As a plug-in feeder unit slides into its cabinet, this contact must earth its steel frame on a vertical ground bar; 4,000 are needed a year. From the inner face of the right guide (x outward) and the rear face of the back panel (y back), the 2 mm guide has a window 20 mm high from y 11.5 to 31, and the bar's face passes at x 3 to 5, meeting the contact from behind; two 3 mm rivets, 9 mm apart in height at x -16, hold it on the painted panel's rear together with a 0.8 mm steel leaf that lies inside it and presses it outward, and an opening in the panel begins at x -24.5. It carries a fault until the breaker clears, on a supply that can deliver 65 kA, so it should conduct at least as well as the unit's 8.4 mm² copper leads.

The contact must conduct like copper and still spring back after each insertion, which soft copper would not. I use hard CuCr1Zr strip, 0.8 x 18 mm, laser-cut, formed, and tinned for a steady contact.

Only its bow passes through the guide's window. The bow stands out to x = 6, so a bar at 3 to 5 presses it in by 1 to 3 mm. Its tip falls back to x = 2.5, inside the nearest bar, so the bar meets a ramp. The rivets sit 16 mm from the guide, which lets foot and leg flex together.

Two slits make three fingers that find the bar separately. Their section is 3 x 5.33 x 0.8 = 12.8 mm²; at about 75 % of copper's conductivity that equals 9.6 mm², more than the leads' 8.4. The foot ends at x = -23, clear of the panel's opening. The panel must be kept free of paint under the foot, or the contact may not earth it. A fault above an estimated 19 kA may lift it off the bar; to be tested.

CAD program (OpenSCAD, mm):

```openscad
// Ground clip. Riveted to the back of the pan, so that only its bow stands in the ground bar's track; its leg rests against the guide.
// x = 0 is the guide's inner face, z = 0 the clip's middle. y = 0 is the panel's front face, so its rear face lies at y = T.

$fn = 96;

T = 2;
RIVET_HOLE = 3.1;
GUIDE_REACH = 36;
CLIP_WIDTH = 18;
CLIP_T = 0.8;
CLIP_BOW = [[-23, T], [0, T], [0, 15.5], [7, 22], [2.5, 32]];  // 4 proud of the guide, for a ground bar 1 to 3 beside it
CLIP_BEND = 4;
CLIP_FINGERS = 3;
CLIP_SLIT = 1;
CLIP_SLIT_Y = 8;
CLIP_RIVETS = [[-16, -4.5], [-16, 4.5]];  // from the guide's inner face and the clip's middle
THROUGH = 400;

function unit(v) = v / norm(v);

// The points of a corner at p between its neighbours, rounded to radius r.
function corner(before, p, after, r) =
    r == 0 ? [p] :
    let (
        a = unit(before - p),
        b = unit(after - p),
        half = acos(a * b) / 2,
        centre = p + unit(a + b) * r / sin(half),
        spoke = p + a * r / tan(half) - centre,
        start = atan2(spoke[1], spoke[0]),
        sweep = sign(cross(-a, b)) * (180 - 2 * half),
        steps = ceil($fn * abs(sweep) / 360)
    )
    [for (i = [0 : steps]) centre + r * [cos(start + sweep * i / steps), sin(start + sweep * i / steps)]];

// A polygon; the third number rounds that corner.
module outline(corners) {
    n = len(corners);
    points = [for (c = corners) [c[0], c[1]]];
    polygon([for (k = [0 : n - 1])
        each corner(points[(k + n - 1) % n], points[k], points[(k + 1) % n], corners[k][2])]);
}

// One face of a bent sheet, at a depth left of the path.
function sheet_face(path, t, radius, depth) =
    let (
        last = len(path) - 1,
        ways = [for (k = [0 : last - 1]) unit(path[k + 1] - path[k])]
    )
    [for (k = [0 : last])
        let (
            a = ways[max(k - 1, 0)],
            b = ways[min(k, last - 1)],
            turn = cross(a, b),
            q = path[k] + [-a[1] - b[1], a[0] + b[0]] * depth / (1 + a * b)
        )
        [q[0], q[1], abs(turn) < 1e-9 ? 0 : turn > 0 ? radius + t - depth : radius + depth]];

// The section of a bent sheet; the metal lies left of the path.
module folded(path, t, radius) {
    near = sheet_face(path, t, radius, 0);
    far = sheet_face(path, t, radius, t);
    outline(concat(near, [for (k = [len(far) - 1 : -1 : 0]) far[k]]));
}

module slot(length, width) {
    hull()
        for (s = [-1, 1])
            translate([s * (length - width) / 2, 0])
                circle(d = width);
}

// A leaf of the ground contact, slit into fingers and holed for its rivets.
module ground_leaf() {
    pitch = (CLIP_WIDTH + CLIP_SLIT) / CLIP_FINGERS;
    difference() {
        linear_extrude(height = CLIP_WIDTH, center = true)
            children();
        rotate([90, 0, 90])
            linear_extrude(height = 2 * THROUGH, center = true)
                for (k = [1 : CLIP_FINGERS - 1])
                    translate([GUIDE_REACH, (k - CLIP_FINGERS / 2) * pitch])
                        slot(2 * (GUIDE_REACH - CLIP_SLIT_Y), CLIP_SLIT);
        for (p = CLIP_RIVETS)
            translate([p[0], T, p[1]])
                rotate([90, 0, 0])
                    cylinder(d = RIVET_HOLE, h = 2 * T, center = true);
    }
}

ground_leaf()
    folded(CLIP_BOW, CLIP_T, CLIP_BEND);
```
